A fibre cleaver's bronze leaf needs a soft top that guides the fibre and shows the cleave length. Datum: u = 0 under the blade, positive toward the tip; z = 0 on the leaf.

- Leaf: 17.6 mm wide from u 49 to -11.8, then 11.7 mm wide to -27. Its two tip corners are cut off 3 mm at 45 degrees. It bends 45 degrees.
- Fibre: 0.125 mm glass, with a 0.25 mm coating or 0.9 mm buffer that ends between u 5 and 16. Length readable in 1 mm steps.
- The blade presses with 0.33 N at u = 0, on glass lying at z 1.
- Nothing may stand above z 1 between u -5 and 6.
- Two 3.2 mm screw heads bear on the leaf at u -7, y ±6, and shift 0.4 mm lengthwise.
- A clamp pad, 9.8 x 4.6 x 1 mm, is bonded to the leaf at u -16.8.
- 8,000 a year.

The layer has to bend with the leaf and cushion the glass, so it is NBR rubber, pressed and cured directly onto the primed strip. The same mould forms every guide and tick, all without undercuts.

The sheet is 1 mm thick. A groove runs from the tip to the 2 mm mark, 0.2 mm deep, 0.3 mm wide at its floor and 0.7 mm at the top. A 0.9 mm buffer centres on its flanks, while a 0.25 mm coating stands 0.05 mm proud, where a finger can hold it. The floor then climbs a 15 degree ramp, so the rubber is flat under the blade.

Two vees line up the fibre: one in a 2.1 mm high bar at the tip, 4.6 mm wide at its mouth, and one in a small guide behind the blade that narrows to 0.3 mm for bare glass.

Ticks run from 2 to 20 mm. Every fourth is long, staggered between the two sides. Oblong 3.4 mm holes clear the screw heads, and a window takes the pad with 0.1 mm all round.

The model, in FreeCAD:

```python
"""Facing. The blade is at x = -31 and the tip lies toward -x, so x = -31 - u; z = 0 is the leaf's underside, 0.15 mm below the brief's zero."""

import math

import FreeCAD as App
import Part
from FreeCAD import Vector

draft_seat = 5
leaf_tip = -80
leaf_w = 17.6
leaf_t = 0.15
leaf_chamfer = 3
leaf_r = 0.4
shoulder_x, tongue_end, tongue_w = -19.2, -4, 11.7  # the leaf's narrow rear end
facing_t, tip_l, tip_h, tip_gap, tip_r = 1, 3.6, 2.1, 4.6, 0.3
guide_x, guide_l, guide_w, guide_h, guide_gap = -24.7, 2, 5, 1.5, 1.5
groove_w, groove_depth, notch_w, groove_ramp = 0.7, 0.2, 0.3, 15
scale_zero, scale_marks = -31, range(2, 21)
tick_y, tick_short, tick_long, tick_w, tick_depth = 1, 1.8, 3.5, 0.4, 0.15
leaf_screws = [(-24, -6), (-24, 6)]
facing_hole_d = 3.4
leaf_shift = 0.6
pad_r = 0.5
pad_play = 0.1
lower_pad_x, lower_pad_l, lower_pad_w = -14.2, 9.8, 4.6
leaf_top = leaf_t + facing_t
leaf_half = [(leaf_tip, leaf_w / 2 - leaf_chamfer), (leaf_tip + leaf_chamfer, leaf_w / 2), (shoulder_x, leaf_w / 2), (shoulder_x, tongue_w / 2), (tongue_end, tongue_w / 2)]
leaf_corners = [(x, -y) for x, y in leaf_half] + leaf_half[::-1]


def prism(corners, direction):
    points = [Vector(*corner) for corner in corners]
    return Part.Face(Part.makePolygon(points + points[:1])).extrude(direction)


def upright_edges(shape):
    return [e for e in shape.Edges if abs(e.Vertexes[0].Z - e.Vertexes[-1].Z) > 0.001]


def top_edges(shape):
    return max(shape.Faces, key=lambda face: face.CenterOfMass.z).Edges


groove_end, groove_floor = scale_zero - scale_marks[0], leaf_top - groove_depth
# from the tip to the first tick, where its floor runs out in a ramp
groove = prism(
    [(leaf_tip, -notch_w / 2, groove_floor), (leaf_tip, notch_w / 2, groove_floor), (leaf_tip, groove_w / 2, leaf_top), (leaf_tip, -groove_w / 2, leaf_top)],
    Vector(scale_zero - leaf_tip, 0, 0),
)
ramp_end = groove_end + groove_depth / math.tan(math.radians(groove_ramp))
groove = groove.common(prism(
    [(leaf_tip, -groove_w, groove_floor), (groove_end, -groove_w, groove_floor), (ramp_end, -groove_w, leaf_top), (leaf_tip, -groove_w, leaf_top)],
    Vector(0, 2 * groove_w, 0),
))

# sheet, with a raised bar at the tip
facing = prism([(x, y, leaf_t) for x, y in leaf_corners], Vector(0, 0, facing_t + tip_h))
facing = facing.makeFillet(leaf_r, upright_edges(facing))
facing = facing.makeFillet(tip_r, top_edges(facing))

screw_slots = []
for x, y in leaf_screws:
    r = facing_hole_d / 2
    x1, x2 = x - leaf_shift / 2, x + leaf_shift / 2
    outline = [
        Part.LineSegment(Vector(x1, y - r, leaf_t), Vector(x2, y - r, leaf_t)),
        Part.Arc(Vector(x2, y - r, leaf_t), Vector(x2 + r, y, leaf_t), Vector(x2, y + r, leaf_t)),
        Part.LineSegment(Vector(x2, y + r, leaf_t), Vector(x1, y + r, leaf_t)),
        Part.Arc(Vector(x1, y + r, leaf_t), Vector(x1 - r, y, leaf_t), Vector(x1, y - r, leaf_t)),
    ]
    slot = Part.Face(Part.Wire([curve.toShape() for curve in outline]))
    screw_slots.append(slot.extrude(Vector(0, 0, facing_t + tip_h)))
above_sheet = prism(
    [(leaf_tip + tip_l, -leaf_w, leaf_top), (0, -leaf_w, leaf_top), (0, -leaf_w, leaf_top + tip_h), (leaf_tip + tip_l - 0.3, -leaf_w, leaf_top + tip_h)],
    Vector(0, 2 * leaf_w, 0),
)
facing = facing.cut(screw_slots).cut(above_sheet)

# drafted guide: two crossed wedges with a quarter cone in each corner
inset = guide_h * math.tan(math.radians(draft_seat))
guide_top = leaf_top + guide_h
half_l, half_w = guide_l / 2, guide_w / 2
corner_x, corner_y = half_l - leaf_r, half_w - leaf_r
guide = prism(
    [(guide_x - half_l, -corner_y, leaf_top), (guide_x + half_l, -corner_y, leaf_top), (guide_x + half_l - inset, -corner_y, guide_top), (guide_x - half_l + inset, -corner_y, guide_top)],
    Vector(0, 2 * corner_y, 0),
)
guide_parts = [prism(
    [(guide_x - corner_x, -half_w, leaf_top), (guide_x - corner_x, half_w, leaf_top), (guide_x - corner_x, half_w - inset, guide_top), (guide_x - corner_x, -half_w + inset, guide_top)],
    Vector(2 * corner_x, 0, 0),
)]
for i, (sx, sy) in enumerate([(1, 1), (-1, 1), (-1, -1), (1, -1)]):
    centre = Vector(guide_x + sx * corner_x, sy * corner_y, leaf_top)
    corner = Part.makeCone(leaf_r, leaf_r - inset, guide_h, centre, Vector(0, 0, 1), 90)
    corner.rotate(centre, Vector(0, 0, 1), 90 * i)
    guide_parts.append(corner)
guide = guide.multiFuse(guide_parts).removeSplitter()
guide = guide.makeFillet(tip_r / 2, top_edges(guide))
facing = facing.fuse(guide)

# vees that centre the fibre in the tip bar and the root guide
for x, length, low, high, height in ((leaf_tip, tip_l, groove_w, tip_gap, tip_h), (guide_x, guide_l, notch_w, guide_gap, guide_h)):
    vee = prism(
        [(x - length, -low / 2, leaf_top), (x - length, low / 2, leaf_top), (x - length, high / 2, leaf_top + height), (x - length, -high / 2, leaf_top + height)],
        Vector(2 * length, 0, 0),
    )
    facing = facing.cut(vee)
facing = facing.cut(groove)

# scale of cleave lengths: every fourth tick is long, staggered on the two sides
ticks = []
for side, phase in ((-1, 2), (1, 0)):
    for mark in scale_marks:
        length = tick_long if mark % 4 == phase else tick_short
        corner = Vector(scale_zero - mark - tick_w / 2, side * (tick_y + length / 2) - length / 2, leaf_top - tick_depth)
        ticks.append(Part.makeBox(tick_w, length, tick_depth, corner))
facing = facing.cut(ticks)

# window for the lower pad
window_l, window_w = lower_pad_l + 2 * pad_play, lower_pad_w + 2 * pad_play
window = Part.makeBox(window_l, window_w, facing_t, Vector(lower_pad_x - window_l / 2, -window_w / 2, leaf_t))
window = window.makeFillet(pad_r, upright_edges(window))
facing = facing.cut(window)

result = facing.removeSplitter()
Part.show(result)
```
